- Datum: top face and centre; r is radius, t sideways offset, azimuth from +x. Sizes in mm.
- Lower floor of a floating body that tilts 30° about a point 85 above the datum. A fixed post, 200 across, stands in the middle.
- Drum on top: 400 outside, twelve M5 on a 390 circle.
- Bottle saddles at 45° and 225°: M5, r 255 and 345, t −35 and 92.
- Computer at 120°: M4, r 245 and 340, t ±90. Sun sensor: M4, x 360, y ±122. Terminal strip: M4, x −260, y ±61. Trim block at −47°: M5, r 262 and 334, t ±20.
- Stop ring below: six M5 on a 408 circle from 15°.
- Every 90° below: a 6.5 kg gyro centred at r 433, brackets ending at r 396, M5 at r 285 and 365, t ±33; amplifier, M5, r 285, t 109 and 216; spare M5, r 344, t −131; leads through at r 330 (r 305 at 0°).
- Two a year.

Everything bolts to one flat ring, so I cut it from 10 mm 6061 plate by laser and then drill and tap it. At two a year nothing else is worth setting up.

The outside is 800 mm, just past the gyro brackets at 396 mm radius. The bore is 350 mm. At 30° of tilt its lower edge comes to 175 cos 30° − 95 sin 30° = 104 mm from the post's axis, which clears the 100 mm post by 4 mm.

A gyro pulls with 64 N at 238 mm outside the drum's screws, or 15 N m. If only the 76 mm strip between its brackets carried that, the stress would be 12 MPa, so 10 mm is ample and gives M5 threads two diameters of depth.

Screws into drum, saddles and brackets are countersunk, so that they lie flush. The other fixings are tapped through. Four 26 mm holes take the leads down to the gyros.

The part in CadQuery (millimetres):

```python
"""Lower deck. The origin is at the centre of the underside; the brief's datum, the top face, is at z = 10."""

from math import cos, radians, sin
import cadquery as cq

DECK_D = 800
DECK_T = 10
DRUM_SCREWS = 12
DRUM_CIRCLE = 390
LOWER_BORE = 350
STOP_CIRCLE = 408
STOP_AZ = 15
SPARE_AT = 344, -131  # beside each gyro a screw stops a spare hole in the lower deck
WAY_D, WAY_R = 26, {0: 305, 90: 330, 180: 330, 270: 330}  # cable ways down to the gyros
GYRO_AZ = (0, 90, 180, 270)
FRAME_W = 76
CHEEK_T = 10
CHEEK_TOP_SCREWS = (285, 365)
AMP_AT = (285, 162.5)
AMP_PITCH = 107
TRIM_AZ = -47
TRIM_R = 298
THUMB_X = 36
THUMB_Y = 20
BAY_AZ = 45, 225
BOTTLE_R = 300
SADDLE_AT = (-35, 92)
SADDLE_PITCH = 90
CPU_AZ = 120
SUPPLY_X = (245, 340)
SUPPLY_Y = 90
SUN_FOOT_SCREW = (360, 122)
STRIP_AT, STRIP_PITCH = (-260, 0), 122
CLEARANCE = 5.5  # M5
SUNK_HEAD = 11.2  # ISO 10642, M5


def polar(r, azimuth, t=0):
    """The point r out and t along the tangent at that azimuth."""
    a = radians(azimuth)
    return r * cos(a) - t * sin(a), r * sin(a) + t * cos(a)


def circle(d, count, start=0):
    return [polar(d / 2, start + 360 * k / count) for k in range(count)]


CHEEK_Y = (FRAME_W - CHEEK_T) / 2
LOWER_TAPS = {
    "stop ring": (5, circle(STOP_CIRCLE, 6, start=STOP_AZ)),
    "amplifiers": (5, [polar(AMP_AT[0], a, AMP_AT[1] + side * AMP_PITCH / 2) for a in GYRO_AZ for side in (-1, 1)]),
    "trim block": (5, [polar(TRIM_R + i * THUMB_X, TRIM_AZ, j * THUMB_Y) for i in (-1, 1) for j in (-1, 1)]),
    "computer": (4, [polar(x, CPU_AZ, side * SUPPLY_Y) for x in SUPPLY_X for side in (-1, 1)]),
    "sun sensor": (4, [(SUN_FOOT_SCREW[0], side * SUN_FOOT_SCREW[1]) for side in (-1, 1)]),
    "terminal strip": (4, [(STRIP_AT[0], STRIP_AT[1] + side * STRIP_PITCH / 2) for side in (-1, 1)]),
    "spare": (5, [polar(SPARE_AT[0], a, SPARE_AT[1]) for a in GYRO_AZ]),
}
LOWER_TO_DRUM = circle(DRUM_CIRCLE, DRUM_SCREWS)
LOWER_TO_SADDLES = [polar(BOTTLE_R + side * SADDLE_PITCH / 2, a, t) for a in BAY_AZ for t in SADDLE_AT for side in (-1, 1)]
LOWER_TO_CHEEKS = [polar(r, a, side * CHEEK_Y) for a in GYRO_AZ for r in CHEEK_TOP_SCREWS for side in (-1, 1)]

deck = (
    cq.Workplane("XY")
    .circle(DECK_D / 2)
    .circle(LOWER_BORE / 2)
    .extrude(DECK_T)
    .faces(">Z")
    .workplane(origin=(0, 0, DECK_T))
    .pushPoints([polar(r, a) for a, r in WAY_R.items()])
    .hole(WAY_D)
)

# Tapped holes, at the thread's full diameter
for m in (4, 5):
    points = [p for size, group in LOWER_TAPS.values() if size == m for p in group]
    deck = deck.faces(">Z").workplane(origin=(0, 0, DECK_T)).pushPoints(points).hole(m)

# Screws down into the cheeks
deck = (
    deck.faces(">Z")
    .workplane(origin=(0, 0, DECK_T))
    .pushPoints(LOWER_TO_CHEEKS)
    .cskHole(CLEARANCE, SUNK_HEAD, 90)
)

# Screws up into the drum and the saddles; seen from below, y is reversed
underside = cq.Workplane(cq.Plane(origin=(0, 0, 0), xDir=(1, 0, 0), normal=(0, 0, -1)))
result = (
    deck.copyWorkplane(underside)
    .pushPoints([(x, -y) for x, y in LOWER_TO_DRUM + LOWER_TO_SADDLES])
    .cskHole(CLEARANCE, SUNK_HEAD, 90)
)
```
